Half of a toy car's gear housing, this part closes against a matching half on a flat seam, 22.4 mm high and reaching from x = -25.8 to 11.2. Depths are from the seam, x from the output axis. It holds half of a 20 mm motor, 15 mm across its flats, whose front face lies at x = -25.9 with a 6.1 mm nose. A 2 mm steel pin stands at x = -11.25 with its foot 8.2 mm deep; a gear runs on it with its back 4.4 mm deep and sweeps 7.4 mm round it. The output journal, 4.59 mm at mid-length, reaches 7.0 mm deep, and the gear on it 1.3 mm. Gears sweep 9.5 mm round the output axis. Two 2 mm tapping screws arrive at (-22.8, ±5.6) and reach 5.9 mm deep. A strap 0.8 mm thick, with a window 5.2 mm wide, pulls toward the motor's tail from x = -31.3. Bearing loads stay below 5 N. A sticky foam pad, 30 x 17 mm and laid across the seam, holds the closed housing to the car by one long side. The housing also keeps the common TT gearbox's mounting: two 3 mm holes at (-20, ±8.8) and a tail tab with a 2.6 mm hole at x = 13.7. We need 100,000 a year.

The shape is a shell with many bosses and a volume that pays for a mould, so it is injection-moulded ABS, drawn so that a straight pull frees it. Round the gears the walls are 1.3 mm, 1.5 mm toward the motor, and the floor 1.4 mm; the motor's cradle is 1.0 mm on its round and 1.2 mm on its flat.

The journal runs in a 7.2 mm boss with 0.2 mm of play; 5 N on 4.6 x 5.6 mm is only 0.2 MPa, so no bush is needed. The boss stops 1.4 mm below the seam, 0.1 mm short of the gear. The pin's boss rises to 4.4 mm and carries the gear's back; its bore is 0.01 mm under the pin.

The motor's flats get 0.02 mm of room, because they place the first gear mesh. The strap's hook would be an undercut, so a window through the cradle wall lets the core form the underside of its lip. Six 1.5 mm pegs line up the halves, and each is cored from behind to avoid a thick spot.

The part in CadQuery (millimetres):

```python
"""Inner gearbox half. The solid's z is the depth from the seam; PIN_FOOT, the _BACK sizes and journal_radius count z the other way."""

import math
import cadquery as cq

DRAFT = 1
FINE_DRAFT = 0.6
LEFT, RIGHT = -1, 1
SIDES = (LEFT, RIGHT)
BOX_H, BOX_HALF, BOX_TAIL, BOX_FRONT, BOX_R, BOX_EDGE = 22.4, 9.3, 11.2, -25.8, 4, 0.6
BOX_WALL, BOX_FLOOR, BULKHEAD = 1.3, 1.4, 1.5
BOX_ROOM = BOX_HALF - BOX_FLOOR
CRADLE_END, CRADLE_R, CRADLE_FLAT, MOTOR_PLAY = -37, 11.1, 8.7, 0.1
MOTOR_SEAT = 0.02  # the halves close this near on the motor's nose and flats, which place the pinion
TAB_END, TAB_W, TAB_T, TAB_HOLE_X, TAB_HOLE_D = 16.2, 5.2, 1.3, 13.7, 2.6
MOUNT_X, MOUNT_PITCH, MOUNT_D, MOUNT_BOSS_D = -20, 17.6, 3, 5
BOX_SCREW_X = -22.8
BOX_SCREW_Y = 5.6
BOX_SCREW_PILOT = 1.6
BOX_SCREW_BOSS_D = 4.8
PEGS = [(x, s * y) for x, y in ((8.2, 8.2), (-7, 9.4), (-23.6, 9.4)) for s in SIDES]
PEG_D = 1.5
PEG_L = 3
PEG_BOSS_D = 3.6
PEG_CORE_L = 7.5
HOOK_X, HOOK_POST, HOOK_RAMP, HOOK_LIP, HOOK_W, HOOK_GAP, HOOK_H = -31.3, 1.4, 1.2, 1, 4.6, 1, 2
HOOK_WINDOW_L, HOOK_WINDOW_W = 2.3, 5.6
SHAFT_BOSS_D, PIN_BOSS_D = 7.2, 4.2
MODULE = 0.5
CROWN_PINION = (9, 0.5, 0.85, 1.65)
SECOND_WHEEL = (36, -0.4, 1.35, 1.15)
PIN_X = -MODULE * (CROWN_PINION[0] + SECOND_WHEEL[0]) / 2
PIN_D = 2
PIN_FOOT = -8.2
PIN_PRESS = 0.01
RUN_PLAY = 0.2
END_PLAY = 0.1
LEAD_IN = 0.3
CROWN_BACK = -4.4
SECOND_BACK = -1.3
OUTPUT_BACK = 5.4
JOURNAL_D = 4.8
MOTOR_D = 20
MOTOR_FLATS = 15
NOSE_D = 6.1


def lean(height, draft=DRAFT):
    return height * math.tan(math.radians(draft))


SCREWS = [(BOX_SCREW_X, s * BOX_SCREW_Y) for s in SIDES]
MOUNTS = [(MOUNT_X, s * MOUNT_PITCH / 2) for s in SIDES]


def spread(shape, places):
    """Copies of a shape at places in the plan."""
    return cq.Workplane("XY").pushPoints(places).eachpoint(lambda loc: shape.moved(loc))


def rounded_block(start, end, width, radius, height):
    """A drafted block from start to end along x, with its two corners at the end rounded."""
    plan = cq.Sketch().rect(end - start, width).vertices(">X").fillet(radius)
    return cq.Workplane("XY", origin=((start + end) / 2, 0, 0)).placeSketch(plan).extrude(height, taper=DRAFT)


def box_block(inset_side, inset_front, height):
    """The gearbox's plan, set in from its outside and raised with draft."""
    front, tail = BOX_FRONT + inset_front, BOX_TAIL - inset_side
    return rounded_block(front, tail, BOX_H - 2 * inset_side, BOX_R - inset_side, height)


def cradle_block(radius, flat, front, back):
    """Half of the motor's flatted round, from front to back, with draft on both ends."""
    middle = ((front + back) / 2, 0, 0)
    motor_round = cq.Workplane("YZ", origin=middle).circle(radius).extrude(back - front, both=True)
    return (
        cq.Workplane("XY", origin=middle)
        .rect(back - front, 3 * radius)
        .extrude(flat, taper=FINE_DRAFT)
        .intersect(motor_round)
    )


def gear_room():
    """The hollow of one half, less the bosses along its walls."""
    room = box_block(BOX_WALL, BULKHEAD, BOX_ROOM).faces(">Z").edges().fillet(BOX_WALL / 3)
    for places, d in ((PEGS[:4], PEG_BOSS_D), (MOUNTS, MOUNT_BOSS_D), (SCREWS, BOX_SCREW_BOSS_D)):
        room = room.cut(spread(cq.Solid.makeCone(d / 2, d / 2 + lean(BOX_ROOM), BOX_ROOM), places))
    corners = (
        cq.Workplane("XY")
        .pushPoints([(MOUNT_X - BOX_H / 2, s * (BOX_SCREW_Y + BOX_H / 2)) for s in SIDES])
        .rect(BOX_H, BOX_H)
        .extrude(BOX_ROOM)
    )
    return room.cut(corners)


def hook_window():
    """The opening under the hook's lip."""
    depth = HOOK_GAP + 2
    return (
        cq.Workplane("XY", origin=(HOOK_X + HOOK_WINDOW_L / 2, 0, CRADLE_FLAT + HOOK_GAP - depth))
        .rect(HOOK_WINDOW_L + 2 * lean(depth), HOOK_WINDOW_W + 2 * lean(depth))
        .extrude(depth, taper=DRAFT)
    )


def gearbox_half():
    """What both halves share: shell, motor cradle, strap hook, tail tab and mounting holes."""
    shell = box_block(0, 0, BOX_HALF).faces(">Z").edges().fillet(BOX_EDGE)
    cradle = cradle_block(CRADLE_R, CRADLE_FLAT, CRADLE_END, BOX_FRONT + BULKHEAD / 2)
    pocket = cradle_block(MOTOR_D / 2 + MOTOR_PLAY, MOTOR_FLATS / 2 + MOTOR_SEAT, CRADLE_END - 1, BOX_FRONT)
    hook_top = CRADLE_FLAT + HOOK_H
    tab = rounded_block(BOX_TAIL - BOX_WALL / 2, TAB_END, TAB_W, TAB_T, TAB_T)
    hook = (
        cq.Workplane("XZ")
        .polyline([
            (HOOK_X - HOOK_POST - HOOK_RAMP, CRADLE_FLAT),
            (HOOK_X + HOOK_LIP, CRADLE_FLAT),
            (HOOK_X + HOOK_LIP, hook_top),
            (HOOK_X - HOOK_POST, hook_top),
        ])
        .close()
        .extrude(HOOK_W / 2, both=True)
    )
    nose = (
        cq.Workplane("YZ", origin=(BOX_FRONT + BULKHEAD / 2, 0, 0))
        .circle(NOSE_D / 2 + MOTOR_SEAT)
        .extrude(BULKHEAD, both=True)
    )
    mount_lean = lean(BOX_HALF / 2, FINE_DRAFT)
    mount_hole = cq.Solid.makeCone(MOUNT_D / 2 + mount_lean, MOUNT_D / 2 - mount_lean, BOX_HALF)
    tab_hole = cq.Workplane("XY").center(TAB_HOLE_X, 0).circle(TAB_HOLE_D / 2).extrude(TAB_T)
    return (
        shell.union(cradle)
        .union(tab)
        .union(hook)
        .cut(gear_room())
        .cut(pocket)
        .cut(hook_window())
        .cut(nose)
        .cut(spread(mount_hole, MOUNTS))
        .cut(tab_hole)
    )


def bore(diameter, start, end, draft=0.0):
    """A hole along z that opens at start, with a lead-in there; with draft it has its diameter half way down."""
    way, r, taper = math.copysign(1, end - start), diameter / 2, lean(abs(end - start) / 2, draft)
    return (
        cq.Workplane("XZ")
        .polyline([
            (0, start),
            (r + taper + LEAD_IN, start),
            (r + taper, start + way * LEAD_IN),
            (r - taper, end),
            (0, end),
        ])
        .close()
        .revolve(360, (0, 0, 0), (0, 1, 0))
    )


def journal_radius(z):
    return JOURNAL_D / 2 - lean(OUTPUT_BACK - z, FINE_DRAFT)


half = gearbox_half()
shaft_boss, pin_boss = -SECOND_BACK + END_PLAY, -CROWN_BACK
bearing = bore(2 * journal_radius(-(shaft_boss + BOX_ROOM) / 2) + RUN_PLAY, shaft_boss, BOX_ROOM, FINE_DRAFT)
pin_seat = bore(PIN_D - PIN_PRESS, pin_boss, -PIN_FOOT)
pilot = bore(BOX_SCREW_PILOT, 0, BOX_HALF, FINE_DRAFT)
core_hole = bore(PEG_D, BOX_HALF, BOX_HALF - PEG_CORE_L, FINE_DRAFT)

for x, d, top in ((0, SHAFT_BOSS_D, shaft_boss), (PIN_X, PIN_BOSS_D, pin_boss)):
    boss = cq.Solid.makeCone(d / 2, d / 2 + lean(BOX_ROOM - top), BOX_ROOM - top, cq.Vector(x, 0, top))
    half = half.union(cq.Workplane(obj=boss))

pegs = cq.Workplane("XY").pushPoints(PEGS).circle(PEG_D / 2).extrude(-PEG_L)
half = half.union(pegs).faces("<Z").edges().chamfer(LEAD_IN)

result = (
    half.cut(bearing)
    .cut(pin_seat.translate((PIN_X, 0, 0)))
    .cut(spread(pilot.val(), SCREWS))
    .cut(spread(core_hole.val(), PEGS))
)
```
